Base of an ion source's removable body; it also returns the magnet's flux to the shell. Heights are from its joint with the fixed socket; R is in mm.

- Socket: flat face, 8.75 mm gas bore at R25, 315°; no seal to renew. 10-32 gas fitting above.
- Three 6 mm dowels, 30 mm high: R46, 75°, 195°, 330°. Lifting may tilt it.
- Three live contacts, 11 mm across, floating 0.8 mm: R57, 45° and 225°; R35, 135°. Their pins hang from 12 mm insulators with 7.6 mm necks, seated at 22.5 mm.
- Two captive 10-32 screws, R57, 135° and 315°: 6.5 mm of thread, 5 mm in the socket. Each presses a 10 mm disc spring at 10.5 mm with 330 N.
- Two 10-32 tie rods: R57, 0° and 180°.
- Magnet: 19 mm, 0.35 mWb, foot at 17 mm.
- Shell: 137.6 mm bore, foot at 14 mm.
- Vacuum; 150 a year.

Flux must cross this part from magnet to shell, so it is magnetic stainless steel 430. Under the magnet's 19.5 mm recess 17 mm of steel remains: 0.35 mWb / (π × 19.5 × 17 mm²) = 0.34 T, far from saturation.

It is turned from bar, 140 mm across and 25 mm high, then drilled and milled. A 136.9 mm spigot centres the shell. The flat underside is the gas joint, with a 4.05 mm hole through it.

The contacts enter 16 mm wells, which leave (16 − 11) / 2 − 0.8 = 1.7 mm to live metal at full float. A 2.5 mm web at the top holds the pins' insulators.

The dowels run in radial slots 6.25 mm wide with a land only 1 mm long, so a tilted body doesn't jam.

Each screw has a 5 mm parking thread that starts 5.5 mm up. When clamped, the screw's thread ends at 6.5 − 5 = 1.5 mm, clear of it, so only the socket's thread pulls.

The part in FreeCAD (millimetres):

```python
"""Plug. The body's base and the magnet's back pole."""

import math
import FreeCAD as App
import Part
from FreeCAD import Vector

NO10_D, NO10_DRILL, NO10_CLEAR = 4.83, 4.05, 5.3  # 10-32
EDGE = 0.4  # broken edges
MAGNET_D = 19
ROD_R = 57
TIE_ANGLES, CATHODE_ANGLES, KNOB_ANGLES = (0, 180), (45, 225), (315, 135)
ANODE_PIN_R, ANODE_PIN_ANGLE = 35, 135
GAS_R = 25
GAS_ANGLE = 315
DOWEL_R, DOWEL_ANGLES = 46, (75, 195, 330)  # uneven, so that a body turned wrongly stands on the tips, clear of the contacts
DIA = 140
PLUG_RIM = 14
PLUG_T = 25
SHELL_WALL = 1.2
SHELL_PLAY = 0.7
POLE_RIM = 3.5
NOTCH_DEPTH, NOTCH_ANGLE = 0.8, KNOB_ANGLES[0]
WELL_D, WEB, PIN_HOLE, MAGNET_SEAT, MAGNET_PLAY = 16, 2.5, 7.8, 8, 0.5
PARK_Z, PARK_THREAD, TIE_THREAD, SPRING_SEAT_D = 5.5, 5, 12, 10.5
GUIDE_W, GUIDE_SLIDE, GUIDE_LEAD, GUIDE_LAND, GUIDE_RELIEF = 6.25, 1, 2, 1, 12
GUIDE_LEAD, GUIDE_LAND = 2, 1
POST_THREAD = 9.5
SPIGOT_D = DIA - 2 * SHELL_WALL - SHELL_PLAY
Z = Vector(0, 0, 1)


def spots(r, *angles):
    return [(r * math.cos(math.radians(a)), r * math.sin(math.radians(a))) for a in angles]


CONTACTS = spots(ROD_R, *CATHODE_ANGLES) + spots(ANODE_PIN_R, ANODE_PIN_ANGLE)
GAS = spots(GAS_R, GAS_ANGLE)
DOWELS = spots(DOWEL_R, *DOWEL_ANGLES)


def holes(d, z0, z1, at=((0, 0),)):
    return [Part.makeCylinder(d / 2, z1 - z0, Vector(x, y, z0)) for x, y in at]


def notch(height):
    """The index mark: a 90 degree vee down the rim."""
    vee = Part.makeBox(POLE_RIM, POLE_RIM, height)
    (x, y), = spots(DIA / 2 - NOTCH_DEPTH, NOTCH_ANGLE)
    vee.Placement = App.Placement(Vector(x, y, 0), App.Rotation(Z, NOTCH_ANGLE - 45))
    return vee


def slot(width, z):
    r = width / 2
    x0, x1 = DOWEL_R - GUIDE_SLIDE, DOWEL_R + GUIDE_SLIDE
    return Part.Wire([
        Part.LineSegment(Vector(x0, -r, z), Vector(x1, -r, z)).toShape(),
        Part.Arc(Vector(x1, -r, z), Vector(x1 + r, 0, z), Vector(x1, r, z)).toShape(),
        Part.LineSegment(Vector(x1, r, z), Vector(x0, r, z)).toShape(),
        Part.Arc(Vector(x0, r, z), Vector(x0 - r, 0, z), Vector(x0, -r, z)).toShape(),
    ])


profile = Part.makePolygon([Vector(r, 0, z) for r, z in (
    (0, 0),
    (DIA / 2 - EDGE, 0),
    (DIA / 2, EDGE),
    (DIA / 2, PLUG_RIM),
    (SPIGOT_D / 2, PLUG_RIM),
    (SPIGOT_D / 2, PLUG_T - EDGE),
    (SPIGOT_D / 2 - EDGE, PLUG_T),
    (0, PLUG_T),
    (0, 0),
)])
plug = Part.Face(profile).revolve(Vector(0, 0, 0), Z, 360)
plug = plug.cut(notch(PLUG_T))
plug = plug.cut(holes(MAGNET_D + MAGNET_PLAY, PLUG_T - MAGNET_SEAT, PLUG_T))
plug = plug.cut(holes(PIN_HOLE, 0, PLUG_T, CONTACTS))
plug = plug.cut(holes(WELL_D, 0, PLUG_T - WEB, CONTACTS))
plug = plug.cut(holes(NO10_D, 0, PLUG_T, spots(ROD_R, *TIE_ANGLES, *KNOB_ANGLES)))
plug = plug.cut(holes(NO10_CLEAR, 0, PLUG_T - TIE_THREAD, spots(ROD_R, *TIE_ANGLES)))
plug = plug.cut(holes(NO10_CLEAR, 0, PARK_Z, spots(ROD_R, *KNOB_ANGLES)))
plug = plug.cut(holes(SPRING_SEAT_D, PARK_Z + PARK_THREAD, PLUG_T, spots(ROD_R, *KNOB_ANGLES)))
plug = plug.cut(holes(NO10_DRILL, 0, PLUG_T, GAS))
plug = plug.cut(holes(NO10_D, PLUG_T - POST_THREAD, PLUG_T, GAS))

# radial slots with a short land: the body may tilt 8 degrees or grow, and can't bind on the alignment pins
lead = Part.makeLoft([slot(GUIDE_W + 2 * GUIDE_LEAD, 0), slot(GUIDE_W, GUIDE_LEAD)], True, True)
land = Part.Face(slot(GUIDE_W, 0)).extrude(Vector(0, 0, GUIDE_LEAD + GUIDE_LAND))
for guide in (lead, land):
    plug = plug.cut([guide.rotated(Vector(0, 0, 0), Z, a) for a in DOWEL_ANGLES])
plug = plug.cut(holes(GUIDE_RELIEF, GUIDE_LEAD + GUIDE_LAND, PLUG_T, DOWELS))

result = plug
Part.show(result)
```
